Design the front end of a servo motor, which joins it to a machine and carries the shaft's front bearing. All stations are behind the mounting face. The machine takes a 70 h7 pilot, 3 mm high, and four M6 screws on a 90 mm circle; the flange is 80 mm square and 7.5 mm thick. A motor body with a 74 mm bore follows, sealed by a 1.5 mm O-ring and held by four M4 screws at (21.5, 35.5), seen from behind, and its quarter turns, whose heads may not touch the machine. The bearing, 42 × 12 mm, starts at 5.5 mm, with a wave spring in the 2 mm before it, and loads its seat with 562 N across. A 35 × 5 mm oil seal lies from −2.5 to 2.5 mm. The winding starts at 19.5 mm near the bearing, at 16.5 outside. Make 200,000 a year.

Pilot, bearing and body must share one axis, while the rest only links them. A380 is die-cast with 0.4 mm of stock on the working faces. Spigot and bearing seat are then turned in one chucking, and the pilot from that spigot.

The spigot is 73.96 mm across and 5.5 mm long, and ends at 13 mm, clear of the winding. Its groove squeezes the O-ring to 1.2 mm. The bearing's seat is 42.02 mm, so the outer ring can slide under the spring. A lip 1 mm thick parts the spring's room from the seal.

Pockets from the rear, between eight ribs of at least 2.6 mm, keep the casting from being one thick lump, and the ribs carry the bearing's 562 N out to the flange.

The M4 heads are 4 mm high and lie in notches 4.3 mm deep, which leaves 3.2 mm of flange under them. The notches open outward, so the die forms them with plain draft.

CAD program (FreeCAD, mm):

```python
"""Front shield."""

import FreeCAD as App
import Part
from FreeCAD import Vector
from math import atan2, cos, degrees, radians, sin, sqrt, tan

FRAME, FLANGE_T, FLANGE_R, FLANGE_BEVEL = 80, 7.5, 7, 0.8
PILOT_D, PILOT_H = 69.98, 3
MOUNT_CIRCLE, MOUNT_D, MOUNT_BEVEL = 90, 7, 0.4
TIE = (21.5, 35.5)  # the body screws stand in a pinwheel, one beside each corner
TIE_HOLE = 4.5
NOTCH_W, NOTCH_DEPTH, NOTCH_BEVEL = 8.2, 4.3, 0.3
OUTER_DRAFT = 1.8
INNER_DRAFT = 3.5
STOCK = 0.4
LEAD_IN = 0.5
STATOR_D = 74
SPIGOT_PLAY = 0.04
FRONT_SPIGOT_L = 5.5
SQUEEZED = 1.2
GROOVE_W = 2
GROOVE_AT = 1.5
POCKET_R = 33.4
RIB_T = 2.6
FRONT_BEARING = (20, 42, 12, 27)
SEAT_PLAY = 0.02
FRONT_BEARING_AT = 5.5
FRONT_BEARING_END = FRONT_BEARING_AT + FRONT_BEARING[2]
SPRING_ROOM = 2
SEAL_D = 35
SEAL_FLOOR = 2.5
FRONT_LIP_D = 31
FRONT_BOSS_R, FRONT_BOSS_TIP_R, FRONT_POCKET_FLOOR, FRONT_RIBS = 25, 22.8, 0.5, 8

ORIGIN, AXIS_Z = Vector(0, 0, 0), Vector(0, 0, 1)


def turned(point, angle):
    """A point of the XY plane, turned about Z."""
    x, y, a = *point, radians(angle)
    return x * cos(a) - y * sin(a), x * sin(a) + y * cos(a)


def pattern(point, count=4, start=0):
    return [turned(point, start + k * 360 / count) for k in range(count)]


def revolved(points):
    """The solid of revolution about Z whose half section runs through (radius, z) points."""
    outline = Part.makePolygon([Vector(r, 0, z) for r, z in [*points, points[0]]])
    return Part.Face(outline).revolve(ORIGIN, AXIS_Z, 360)


def slope(height, angle):
    return height * tan(radians(angle))


def path(pieces, z):
    """A wire at height z: two points make a line, three an arc."""
    edges = []
    for piece in pieces:
        points = [Vector(x, y, z) for x, y in piece]
        curve = Part.Arc(*points) if len(points) == 3 else Part.LineSegment(*points)
        edges.append(curve.toShape())
    return Part.Wire(edges)


def flange_outline(inset, z):
    """The rounded square of the flange, drawn in by inset."""
    half, r = FRAME / 2 - inset, FLANGE_R - inset
    c = half - r
    middle = c + r * cos(radians(45))
    pieces = []
    for angle in (0, 90, 180, 270):
        pieces.append([turned(p, angle) for p in [(half, -c), (half, c)]])
        pieces.append([turned(p, angle) for p in [(half, c), (middle, middle), (c, half)]])
    return path(pieces, z)


def notch_outline(r, z):
    """A slot from the tie screw outward, past the edge of the flange."""
    x, y = TIE
    end = y + 2 * NOTCH_W
    return path([
        [(x - r, y), (x, y - r), (x + r, y)],
        [(x + r, y), (x + r, end)],
        [(x + r, end), (x, end + r), (x - r, end)],
        [(x - r, end), (x - r, y)]], z)


def pocket_outline(inset, z):
    """A pocket between two ribs, centred on the X axis and drawn in by inset."""
    outer, inner = POCKET_R - inset, FRONT_BOSS_R + inset
    side, r = RIB_T / 2 + inset, 2.2 - inset
    # Centres of the corner arcs, seen from the rib
    y = side + r
    x_out, x_in = sqrt((outer - r) ** 2 - y ** 2), sqrt((inner + r) ** 2 - y ** 2)
    a_out, a_in = degrees(atan2(y, x_out)), degrees(atan2(y, x_in))
    dx_in, dy_in = turned((r, 0), 225 + a_in / 2)
    dx_out, dy_out = turned((r, 0), (a_out - 90) / 2)
    low = [turned(p, -180 / FRONT_RIBS) for p in [
        turned((inner, 0), a_in), (x_in + dx_in, y + dy_in), (x_in, side),
        (x_out, side), (x_out + dx_out, y + dy_out), turned((outer, 0), a_out)]]
    high = [(px, -py) for px, py in low]
    return path([
        low[0:3], low[2:4], low[3:6],
        [low[5], (outer, 0), high[5]],
        [high[5], high[4], high[3]], [high[3], high[2]], [high[2], high[1], high[0]],
        [high[0], (inner, 0), low[0]]], z)


def around(shape, count, start=0):
    return [shape.rotated(ORIGIN, AXIS_Z, start + k * 360 / count) for k in range(count)]


MOUNT_HOLES = pattern((MOUNT_CIRCLE / 2, 0), start=45)


def spigot_profile(bore, length):
    """A spigot for that bore with its O-ring groove and lead-in, from its root outward: (radius, distance)."""
    r, floor = (bore - SPIGOT_PLAY) / 2, bore / 2 - SQUEEZED
    return [(r, 0), (r, GROOVE_AT), (floor, GROOVE_AT), (floor, GROOVE_AT + GROOVE_W), (r, GROOVE_AT + GROOVE_W), (r, length - LEAD_IN), (r - LEAD_IN, length)]


FRONT_PILOT = [(PILOT_D / 2 - LEAD_IN, -PILOT_H), (PILOT_D / 2, LEAD_IN - PILOT_H), (PILOT_D / 2, 0)]
FRONT_SPIGOT = [(r, FLANGE_T + z) for r, z in spigot_profile(STATOR_D, FRONT_SPIGOT_L)]
SEAL_BORE = [(SEAL_D / 2 + LEAD_IN, -PILOT_H), (SEAL_D / 2, LEAD_IN - PILOT_H), (SEAL_D / 2, SEAL_FLOOR), (FRONT_LIP_D / 2, SEAL_FLOOR)]
FRONT_SEAT_R = (FRONT_BEARING[1] + SEAT_PLAY) / 2
FRONT_SEAT = [(FRONT_SEAT_R + LEAD_IN, FRONT_BEARING_END), (FRONT_SEAT_R, FRONT_BEARING_END - LEAD_IN),
              (FRONT_SEAT_R, FRONT_BEARING_AT - SPRING_ROOM), (FRONT_LIP_D / 2, FRONT_BEARING_AT - SPRING_ROOM)]

spigot_end = FLANGE_T + FRONT_SPIGOT_L

# The flange's draft starts from the raw casting's face
flange = Part.makeLoft([
    flange_outline(slope(FLANGE_T + STOCK, OUTER_DRAFT), 0),
    flange_outline(slope(STOCK, OUTER_DRAFT), FLANGE_T)], True, True)
# A chamfer runs round the flange's face
flange = flange.common(Part.makeLoft([
    flange_outline(FLANGE_BEVEL, 0),
    flange_outline(FLANGE_BEVEL - FLANGE_T, FLANGE_T)], True, True))

core = revolved([
    (0, -PILOT_H), *FRONT_PILOT, *FRONT_SPIGOT,
    (FRONT_BOSS_R - 0.2, spigot_end), (FRONT_BOSS_TIP_R, FRONT_BEARING_END), (0, FRONT_BEARING_END)])
shield = core.fuse(flange).removeSplitter()

# Bores of seal and bearing
shield = shield.cut(revolved([(0, -PILOT_H), *SEAL_BORE, *FRONT_SEAT[::-1], (0, FRONT_BEARING_END)]))

# Pockets between the ribs
pocket = Part.makeLoft([
    pocket_outline(0, spigot_end),
    pocket_outline(slope(spigot_end - FRONT_POCKET_FLOOR, INNER_DRAFT), FRONT_POCKET_FLOOR)], True, True)
floor_edges = [e for e in pocket.Edges if abs(e.CenterOfMass.z - FRONT_POCKET_FLOOR) < 0.01]
pocket = pocket.makeFillet(1, floor_edges)
shield = shield.cut(around(pocket, FRONT_RIBS, 180 / FRONT_RIBS))

# Notches for the screw heads
notch = Part.makeLoft([
    notch_outline(NOTCH_W / 2, -STOCK),
    notch_outline(NOTCH_W / 2 - slope(NOTCH_DEPTH + STOCK, INNER_DRAFT), NOTCH_DEPTH)], True, True)
shield = shield.cut(around(notch, 4))
# A chamfer runs round the notches
notch_bevel = Part.makeLoft([
    notch_outline(NOTCH_W / 2 + NOTCH_BEVEL, 0),
    notch_outline(NOTCH_W / 2 - NOTCH_BEVEL, 2 * NOTCH_BEVEL)], True, True)
shield = shield.cut(around(notch_bevel, 4))

for x, y in MOUNT_HOLES:
    shield = shield.cut(Part.makeCylinder(MOUNT_D / 2, FLANGE_T, Vector(x, y, 0)))
    shield = shield.cut(Part.makeCone(MOUNT_D / 2 + MOUNT_BEVEL, MOUNT_D / 2, MOUNT_BEVEL, Vector(x, y, 0)))
for x, y in pattern(TIE):
    shield = shield.cut(Part.makeCylinder(TIE_HOLE / 2, FLANGE_T + PILOT_H, Vector(x, y, -PILOT_H)))

result = shield.removeSplitter()
Part.show(result)
```
